This part holds a turntable's pivot bearing, 180 mm outside and 46 mm wide, in a pedestal flange with a 210.4 mm bore and eight M16 threads on a 245 mm circle. Taking the seating face on the flange's shims as zero, the bearing's middle is 8 mm above; 180 mm disc springs work below the bearing, on a 196 mm disc whose top is 52 mm down; screw heads turn overhead at 61 mm, and anchor access holes begin at 159 mm radius. The springs press the bearing upward with up to 37 kN, carts push sideways with 25 kN in a direction that turns with the inner ring, and the part is lowered into the bore together with the bearing; 60 a year.

The springs push up, so the bearing goes in from below against a shoulder at the top, and the load itself keeps it seated. The shoulder is 10 mm thick; sheared round 180 mm, it sees about 7 MPa.

As the side load travels round the outer ring, that ring would creep in a loose seat. The bore is therefore N7, 179.97 mm. Below it the bore opens to 186 mm, which leaves the springs 3 mm all round.

A 210 mm pilot centres the part with 0.2 mm each side. It reaches 47 mm down, 5 mm short of the disc, and its 8 mm chamfer leads it into the bore. The flange is 280 mm across and 18 mm thick, clear of the access holes.

All of this is round, so it is turned from S355 hollow bar. Pilot, seat and shoulder are cut in one chucking to run true, and the eight 17.5 mm holes are drilled in a jig.

The part in build123d (millimetres):

```python
"""Pivot housing. The bearing is pressed in from below, and the springs keep it up against the shoulder. The housing comes down into the pedestal with the deck."""

import math
from build123d import *

CLEAR = {5: 5.5, 6: 6.6, 8: 9, 10: 11, 12: 13.5, 16: 17.5, 20: 22}  # ISO 273 clearance holes
PIVOT_OD = 180
PIVOT_W = 46
PIVOT_ABUTMENT = 168
HOUSING_BORE = PIVOT_OD - 0.03
HOUSING_D, HOUSING_T, HOUSING_PILOT_D, HOUSING_BARREL_D, HOUSING_PCD = 280, 18, 210, 200, 245
HOUSING_TOP, HOUSING_MIDDLE, HOUSING_FOOT, HOUSING_LEAD = 41, 8, -47, 8  # from the flange's underside; the middle is the bearing's
PIVOT_SCREWS = 8
DISC_OD = 180
SPRING_ROOM_D = DISC_OD + 6


def polar(r, degrees):
    return r * math.cos(math.radians(degrees)), r * math.sin(math.radians(degrees))


def bolt_circle(diameter, count, turn=0):
    """Evenly spaced holes that straddle the x axis, or a line turned from it."""
    return [polar(diameter / 2, turn + (k + 0.5) * 360 / count) for k in range(count)]


def chamfered(profile):
    """The corners of a closed profile; a third number on a point is its chamfer."""
    points = []
    for before, here, after in zip(profile[-1:] + profile[:-1], profile, profile[1:] + profile[:1]):
        if len(here) == 2:
            points.append(here)
            continue
        for other in (before, after):
            share = here[2] / math.dist(here[:2], other[:2])
            points.append((here[0] + (other[0] - here[0]) * share, here[1] + (other[1] - here[1]) * share))
    return points


def half_section(profile, plane=Plane.XZ):
    """The sketch of a round piece from its (radius, z) corners."""
    with BuildSketch(plane) as sketch:
        with BuildLine():
            Polyline(chamfered(profile), close=True)
        make_face()
    return sketch.sketch


HOUSING_HOLES = bolt_circle(HOUSING_PCD, PIVOT_SCREWS)
HOUSING_SEAT, SPRING_ROOM_Z = HOUSING_MIDDLE + PIVOT_W / 2, HOUSING_MIDDLE - PIVOT_W / 2 - 5
PIVOT_HOUSING = [(SPRING_ROOM_D / 2, HOUSING_FOOT), (HOUSING_PILOT_D / 2, HOUSING_FOOT, HOUSING_LEAD), (HOUSING_PILOT_D / 2, 0), (HOUSING_D / 2, 0, 1),
                 (HOUSING_D / 2, HOUSING_T, 1), (HOUSING_BARREL_D / 2, HOUSING_T), (HOUSING_BARREL_D / 2, HOUSING_TOP, 2), (PIVOT_ABUTMENT / 2, HOUSING_TOP),
                 (PIVOT_ABUTMENT / 2, HOUSING_SEAT), (HOUSING_BORE / 2, HOUSING_SEAT), (HOUSING_BORE / 2, SPRING_ROOM_Z, 1), (SPRING_ROOM_D / 2, SPRING_ROOM_Z)]

with BuildPart() as housing:
    revolve(half_section(PIVOT_HOUSING), Axis.Z)
    with Locations(HOUSING_HOLES):
        Hole(CLEAR[16] / 2)

result = housing.part
```
